A toothed belt moves a robot's fork along its deck. At one end it runs round an idler pulley; this part holds the pulley and lets a fitter tension the belt.

Distances run from the pulley's middle plane.

- Pulley: 22 mm wide, on two ball bearings of 12 mm bore, one flush with each side.
- Spacers: an aluminium tube on either side, 13 mm in bore, 16 mm outside and 53.7 mm long, fills the room between bearing and spar and keeps the pulley in the middle.
- Supports: two aluminium spars, from 65 to 80 mm on either side. Each has a slot 12.2 mm high and 20.2 mm long, in the belt's direction.
- From the deck's end, a 5.5 mm hole runs through each spar into its slot, 72.5 mm from the middle plane.
- Adjustment: 4 mm each way, each side on its own, so that the belt can be tracked.
- Load: 1,000 N from the two belt runs.
- The part itself does not turn.
- Clean indoor air; ten are made a year.

Since only the bearings turn, a plain round axle can sit in both slots and be drawn along them. It is 160 mm long, flush with the spars' outer faces. Two M5 threads run across it, 72.5 mm from the middle, in line with the holes in the spars. Screws from the deck's end pull each side separately, which sets both tension and tracking.

The bearings press 7 mm from the middle, so the bending moment is 500 × 65.5 = 32.8 N m. On 169 mm³ that is 194 MPa. This rules out soft stainless bar and suits C45. The cross holes lie where the screws pull, so little bending reaches them.

Half-inch bar is sawn and ground centreless to 11.98 mm, which slips through the bearings by hand. The threads are cut in a jig, and the axle is blackened.

The part in OpenSCAD (millimetres):

```openscad
// Tail axle, along z from one end at z = 0; the pulley's middle plane lies at z = 80, and the threads run along x.

$fn = 96;

eps = 0.01;
SIDES = [-1, 1];
LEAD_IN = 0.3;

SPAR_Y = [65, 80];
SPAR_MID = (SPAR_Y[0] + SPAR_Y[1]) / 2;
SLIP_FIT = 0.02;

d = 12;  // bore of the 6001 bearing
length = 2 * SPAR_Y[1];
m = 5;
screw_y = SPAR_MID;

// A round bar along z with both ends chamfered by c.
module axle(outside, length, c = 0.5) {
    big = outside / 2;
    rotate_extrude()
        polygon([
            [0, 0], [big - c, 0], [big, c],
            [big, length - c], [big - c, length], [0, length]
        ]);
}

difference() {
    axle(d - SLIP_FIT, length, LEAD_IN);

    for (j = SIDES)
        translate([-d / 2 - eps, 0, length / 2 + j * screw_y])
            rotate([0, 90, 0])
                cylinder(d = m, h = d + 2 * eps);
}
```
